A GPS unit with a compass is carried above a drone's tail, away from the power leads. This piece holds it there. Datum: the unit's centre, y aft, mm.

- The unit is 19 × 19 mm, weighs 9 g and is stuck down with foam tape 1 mm thick, which needs a flat face.
- Two posts, 5 mm across with M3 threads in their top ends, stand below at (0, 0) and (0, −8.5).
- The unit's lead rises ahead of it, from y = −17 forwards.
- A hard knock loads the unit with about 3 N.
- No magnetic material, because of the compass.
- Outdoors in dry weather. 500 a year.

Both posts end under the unit, so their screws must lie flush beneath the tape. An M3 countersink, 6.72 mm across, is 1.66 mm deep, and that makes the plate 2 mm thick; 3 N would need far less.

It is routed from 7075-T6 sheet, which is not magnetic. Its two M3 × 6 countersunk screws are titanium, which is not magnetic either: their heads lie only 1 mm below the unit, where blackened steel ones would disturb the compass. They are the same size as steel ones, so they fit the same countersinks and posts. The outline is a plain 28 mm square with 2 mm corner radii. It gives the tape its full 19 × 19 mm with a 4.5 mm border, and its front edge stays 3 mm behind the rising lead.

The part in FreeCAD (millimetres):

```python
"""GPS plate."""

import FreeCAD as App
import Part
from FreeCAD import Vector

SUNK_D = 6.72  # ISO 10642 M3
SUNK_CLEAR = 3.4
PLATE_T = 2
GPS_Y = 78
GPS_PLATE = 28
GPS_R = 2
GPS_POSTS = [(0, 69.5), (0, 78)]  # titanium screws, because of the compass

p = Part.makeBox(GPS_PLATE, GPS_PLATE, PLATE_T, Vector(-GPS_PLATE / 2, -GPS_PLATE / 2, 0))
p = p.makeFillet(GPS_R, [e for e in p.Edges if e.BoundBox.ZLength > PLATE_T / 2])

for x, y in GPS_POSTS:
    hole = Part.makeCylinder(SUNK_CLEAR / 2, PLATE_T + 2, Vector(x, y - GPS_Y, -1))
    # 90 degree countersink: as deep to its tip as its radius
    sink = Part.makeCone(0, SUNK_D / 2, SUNK_D / 2, Vector(x, y - GPS_Y, PLATE_T - SUNK_D / 2))
    p = p.cut(hole).cut(sink)

result = p
Part.show(result)
```
